On each side of a milling robot's wrist a toothed belt runs in an open case, and this part shuts it against foam dust and knocks; 800 are needed a year. Take the front shaft's axis on the joint face as datum: the rear shaft lies 250 mm behind it on one side of the wrist and 225 mm on the other, the pulleys are up to 70 mm across, and the tallest thing inside, a roller's screw head 131 mm behind the datum, stands 28.6 mm above the face. The wrist offers eight M6 threads at (61, ±61), (−20, ±85), (−95, ±74) and (−170, ±63) mm, and its front end is rounded to 102 mm radius. One side also carries a clamp for a 23 mm cable bundle, on two M6 screws 46 mm apart, centred 220 mm behind the datum and turned 50° from the line of the shafts. A fitter must be able to feel the belt without taking the part off.

One casting can serve both sides if it is symmetrical about the line of the shafts and its rear end takes either shaft distance. A 44 mm inside radius, centred 246 mm back, does that. I sand-cast it in A356 under a cover core and mill only the joint face and the seats and holes for cap and screws.

The outline is two circles and their tangents, about 400 by 192 mm, with a 20 mm round on the outer edge so that it glances off foam. It is 37 mm high with a 7 mm roof, whose inside at 30 mm clears the roller's screw by 1.4 mm.

The eight screws sit in pockets 20 mm above the joint, so their heads stay 11 mm below the roof's face. Only the rear pair's rims stand out of the round edge, by 0.8 mm, which does no harm. An 88 mm bore over the belt takes a push-in cap for the fitter's hand. The roof is too thin for the clamp's threads, so two bosses thicken it to 12 mm there. Both covers carry them, and one pair stays unused. The threads run right through the bosses, so the unused pair, left open, would let foam dust into the belt case through two 6 mm holes. I shut them with two M6 × 10 set screws in locking compound, flush with the roof's face, which end 2 mm short of the bosses' inner ends.

CAD program (FreeCAD, mm):

```python
"""Cheek cover."""

import math
import FreeCAD as App
import Part
from FreeCAD import Vector

STOCK = 3  # left on castings for machining
LEAD_IN = 0.8
CHEEK_R = 102  # of the cheeks' ends
CHEEK_Y = 140
COVER_Y = 177


def polar(r, angle):
    return r * math.cos(math.radians(angle)), r * math.sin(math.radians(angle))


def pear(x0, r0, x1, r1, z):
    """Two circles on the x axis and their common tangents."""
    angle = math.degrees(math.acos((r0 - r1) / (x1 - x0)))
    (u0, v0), (u1, v1) = polar(r0, angle), polar(r1, angle)
    a, b = Vector(x0 + u0, v0, z), Vector(x0 + u0, -v0, z)
    c, d = Vector(x1 + u1, -v1, z), Vector(x1 + u1, v1, z)
    return Part.Wire([
        Part.Arc(a, Vector(x0 - r0, 0, z), b).toShape(),
        Part.LineSegment(b, c).toShape(),
        Part.Arc(c, Vector(x1 + r1, 0, z), d).toShape(),
        Part.LineSegment(d, a).toShape(),
    ])


def drafted_pear(x0, r0, x1, r1, z0, z1, taper, radius):
    """A pear that narrows upwards, with its top edge rounded."""
    inset = (z1 - z0) * math.tan(math.radians(taper))
    body = Part.makeLoft([pear(x0, r0, x1, r1, z0), pear(x0, r0 - inset, x1, r1 - inset, z1)], True, True)
    top = [e for e in body.Edges if abs(e.CenterOfMass.z - z1) < 0.01]
    return body.makeFillet(radius, top)


def rod(d, z0, z1, x, y):
    return Part.makeCylinder(d / 2, z1 - z0, Vector(x, y, z0))


CHEEK_SEAT = App.Placement(Vector(-220, 0, 0), App.Rotation(Vector(0, 0, 1), 50))  # the clamp's place and turn, at the joint face's level; COVER_H lifts it to the outer face
COVER_REAR = (-246, 58)  # centre and radius of the covers' small end
COVER_SCREWS = [(x, side * y) for x, y in ((61, 61), (-20, 85), (-95, 74), (-170, 63)) for side in (-1, 1)]
COVER_H, COVER_GRIP = COVER_Y - CHEEK_Y, 20
CAP_X, CAP_D = -40, 100  # over the belt, where it runs onto the front pulley
BUNDLE_SCREWS = [CHEEK_SEAT.multVec(Vector(side * 46 / 2, 0, 0)) for side in (1, -1)]
COVER_BOSS = 12

cover_skin = drafted_pear(*COVER_REAR, 0, CHEEK_R - 6, -STOCK, COVER_H, 4, 20)

# The room inside, less the bosses for the clamp screws
cover_rooms = drafted_pear(COVER_REAR[0], 44, 0, 74, -STOCK - 1, COVER_H - 7, 3, 9)
boss_top = 16 / 2 + COVER_BOSS * math.tan(math.radians(10))
for p in BUNDLE_SCREWS:
    boss = Part.makeCone(16 / 2, boss_top, COVER_BOSS, Vector(p.x, p.y, COVER_H - COVER_BOSS))
    cover_rooms = cover_rooms.cut(boss)

cover = cover_skin.cut(cover_rooms)

# joint face
cover = cover.cut(Part.makeBox(420, 190, STOCK + 1, Vector(-110 - 420 / 2, -190 / 2, -STOCK - 1)))

# screw seats and screws
for x, y in COVER_SCREWS:
    cover = cover.cut(rod(17, COVER_GRIP, COVER_H + 1, x, y))
    cover = cover.cut(rod(6.6, -1, COVER_GRIP + 1, x, y))

# cap face, and cap bore with its lead-in
cap_z = COVER_H - 2
bore_r = (CAP_D - 12) / 2
cover = cover.cut(rod(CAP_D + 4, cap_z, cap_z + STOCK + 1, CAP_X, 0))
cover = cover.cut(rod(2 * bore_r, cap_z - 10, cap_z + 1, CAP_X, 0))
cover = cover.cut(Part.makeCone(bore_r, bore_r + LEAD_IN, LEAD_IN, Vector(CAP_X, 0, cap_z - LEAD_IN)))

# clamp screws: right through; on the cover without the clamp, two M6 x 10 set screws shut them
for p in BUNDLE_SCREWS:
    cover = cover.cut(rod(6, COVER_H - COVER_BOSS - 3, COVER_H + 1, p.x, p.y))

result = cover.removeSplitter()
Part.show(result)
```
